A motor controller sits astride a drone's round arm. This part passes under the arm and holds the controller's inner end down. Yearly need: 6,000.

Datum: the arm's axis.
- The arm is a 40 mm round tube.
- The controller's two fixing faces look down, 9 mm above the axis. Each has an M3 thread, 27 mm to either side.
- A rubber pad, 8 mm across and 3 mm thick when free, is stuck to the underside of the tube. It should be squeezed by about a quarter when the screws are tight.
- The controller weighs 0.24 kg. A hard landing at 2 g pulls with about 5 N, and rotor vibration never stops.
- Pesticide mist and washing reach it.
- It goes on from below, after the controller.

Vibration decides this part more than the 5 N does: the strap has to stay tight on a tube whose size varies a little. The rubber pad gives the spring and the strap sets its squeeze.

I cut an 11 mm wide strip from 1.5 mm stainless 304 and bend it into a hat shape. The half-round has the tube's own 20 mm radius, but its centre lies 2.3 mm lower. With the ears flat against the controller, that leaves 2.3 mm under the tube for a 3 mm pad, a squeeze of 0.7 mm. The screws therefore tighten against metal, and their preload doesn't depend on rubber.

The ears are 9 mm long, with 3.4 mm holes 54 mm apart and 5 mm from the ends. The small bends have a 1.5 mm inner radius, equal to the thickness. Stainless stands the pesticide; black paint is for looks.

The part in build123d (millimetres):

```python
"""Controller strap. The origin is the lower edge of one ear's end, x runs across the arm and z up; the arm's axis runs along y at x = 32, z = -7.5."""

from build123d import *

ADD = Mode.ADD
CUT = Mode.SUBTRACT
M3_FREE = 3.4
TUBE_D = 40
ESC_LOW = 9
STRAP_W = 11
STRAP_T = 1.5
STRAP_PITCH = 54


def oblong(w, h, r=0, at=(0, 0), plane=Plane.XY):
    with BuildSketch(plane) as sketch:
        with Locations(at):
            if 2 * r >= min(w, h):
                SlotOverall(max(w, h), min(w, h), rotation=90 * (h > w))
            elif r:
                RectangleRounded(w, h, r)
            else:
                Rectangle(w, h)
    return sketch.sketch


def rod(d, start, end, mode=ADD, end_d=None):
    """A round boss or hole between two points; with end_d, a cone."""
    way = Vector(end) - Vector(start)
    plane = Plane(start, z_dir=way)
    add(Solid.make_cone(d / 2, end_d / 2, way.length, plane) if end_d else Solid.make_cylinder(d / 2, way.length, plane), mode=mode)


def strip_flats(path, t):
    """Where each flat of a bent strip starts. path: (flat length, angle of the bend after it, inner radius)."""
    here, flats = Location(), []
    for length, angle, r in path:
        flats.append(here)
        centre = r + t if angle > 0 else -r
        here = here * Pos(length, 0, centre) * Rot(0, -angle, 0) * Pos(0, 0, -centre)
    return flats


def bent_strip(path, t, width, holes, windows=()):
    """Holes as (flat, x, y, diameter), windows as (flat, x, y, length, width, corner radius)."""
    flats = strip_flats(path, t)
    with BuildPart() as strip:
        for here, (length, angle, r) in zip(flats, path):
            extrude(oblong(length, width, at=(length / 2, 0), plane=Plane(here)), t)
            if angle:
                centre = Plane(here * Pos(length, 0, r + t if angle > 0 else -r))
                end = oblong(width, t, at=(0, t / 2), plane=Plane(here * Plane.YZ.offset(length).location))
                revolve(end, Axis(centre.origin, centre.y_dir * (-1 if angle > 0 else 1)), abs(angle))
        for flat, x, y, d in holes:
            rod(d, (flats[flat] * Pos(x, y, 0)).position, (flats[flat] * Pos(x, y, t)).position, CUT)
        for flat, x, y, *size in windows:
            extrude(oblong(*size, (x, y), Plane(flats[flat])), t, mode=CUT)
    return strip.part


STRAP_EAR, STRAP_R = 9, 1.5
PAD_T = 2.3
STRAP_HALF, STRAP_LEG = TUBE_D / 2 + STRAP_T + STRAP_R + STRAP_EAR, ESC_LOW + PAD_T - STRAP_T - STRAP_R
STRAP = ([(STRAP_EAR, -90, STRAP_R), (STRAP_LEG, 180, TUBE_D / 2), (STRAP_LEG, -90, STRAP_R), (STRAP_EAR, 0, 0)], STRAP_T, STRAP_W,
         [(0, STRAP_HALF - STRAP_PITCH / 2, 0, M3_FREE), (3, STRAP_EAR - STRAP_HALF + STRAP_PITCH / 2, 0, M3_FREE)])

result = bent_strip(*STRAP)
```
